In a toy's remote two AAA cells lie side by side, head to tail. At one end of their bay this part connects the plus pole of one to the minus pole of the other. Measure from the bay's end wall, its centre line and its floor.

The bay is 22.4 mm wide and 10.55 mm deep under its door. The cell axes are 5.6 mm each side of the centre line and 5.25 mm above the floor. The plus pole is on the right, seen from the cells with the floor down; it is 3.7 mm wide and stands 1.2 mm proud of its cell. The minus pole is reached through a 4 mm coil spring, soldered to this part.

Ribs at the middle and at both sides stand 1.1 to 2.2 mm from the end wall. The floor is 1.25 mm thick and has a slot, 2.6 x 1 mm, at the wall's middle. The spring force is up to 3 N and the current 70 mA, pulsed. A cell put in the wrong way round must not make contact. 100,000 a year.

A reversed cell stops with its flat end on the ribs, 2.2 mm from the wall, while a plus pole can go 1.2 mm further. A contact point between the two tells them apart. I bend a tongue out by 30 degrees, so that its tip stands 1.7 mm from the wall at the height of the cell's axis. The wrong end misses it by 0.5 mm.

The part is stamped from 0.3 mm phosphor bronze, which springs, solders and conducts, and is nickel plated. The tongue is 4 mm wide. 3 N at 2.65 mm from its root gives 8 / 0.06 = 130 MPa, far below yield.

The plate is 22.1 x 10.3 mm and slides between wall and ribs. Its other half stays flat as the spring's seat. A tail, 2 x 3.5 mm, passes through the floor slot and is twisted below it, so the part can't lift out when cells are changed.

CAD program (CadQuery, mm):

```python
"""Bridge contact. Its back lies on the bay's end wall at z = 0, and x = 0 is the bay's centre line; y = 0 is the plate's lower edge, 0.1 mm above the floor."""

import math
import cadquery as cq


def sin(a):
    return math.sin(math.radians(a))


def cos(a):
    return math.cos(math.radians(a))


BAY_Z = 11.2
AAA_Z = 5.6
STRIP, CONTACT_HEIGHT, TONGUE, TONGUE_ANGLE = 0.3, 10.3, (4, 2.6), 30
BRIDGE_CONTACT = ([AAA_Z], BAY_Z - 0.15)
TONGUE_ROOT, TONGUE_GAP, BEND_R, TAIL = 7.8, 0.6, 0.8, (2, 3.5)


def contact(places, half):
    """A plate in the x-y plane with a tongue, bent toward +z, for a plus pole. Its tail is twisted under the bay's floor; drawn flat."""
    width, length = TONGUE
    allowance = math.radians(TONGUE_ANGLE) * (BEND_R + 0.43 * STRIP)
    around = lambda r, a: (TONGUE_ROOT - r * sin(a), STRIP + BEND_R - r * cos(a))
    tip = lambda r: (around(r, TONGUE_ANGLE)[0] - length * cos(TONGUE_ANGLE), around(r, TONGUE_ANGLE)[1] + length * sin(TONGUE_ANGLE))
    low = (True, False, False)
    part = cq.Workplane("XY").box(2 * half, CONTACT_HEIGHT, STRIP, centered=low).edges("|Z").fillet(0.5)
    part = part.union(cq.Workplane("XY", origin=(0, -TAIL[1], 0)).box(*TAIL, STRIP, centered=low))
    opening = allowance + length + TONGUE_GAP
    for x in places:
        part = part.cut(
            cq.Workplane("XY", origin=(x, TONGUE_ROOT - opening, 0))
            .box(width + 2 * TONGUE_GAP, opening, STRIP, centered=low)
        )
    outer = BEND_R + STRIP
    for x in places:
        tongue = (
            cq.Workplane("YZ", origin=(x - width / 2, 0, 0))
            .moveTo(*around(BEND_R, 0))
            .threePointArc(around(BEND_R, TONGUE_ANGLE / 2), around(BEND_R, TONGUE_ANGLE))
            .lineTo(*tip(BEND_R))
            .lineTo(*tip(outer))
            .lineTo(*around(outer, TONGUE_ANGLE))
            .threePointArc(around(outer, TONGUE_ANGLE / 2), around(outer, 0))
            .close()
            .extrude(width)
        )
        part = part.union(tongue)
    return part


result = contact(*BRIDGE_CONTACT)
```
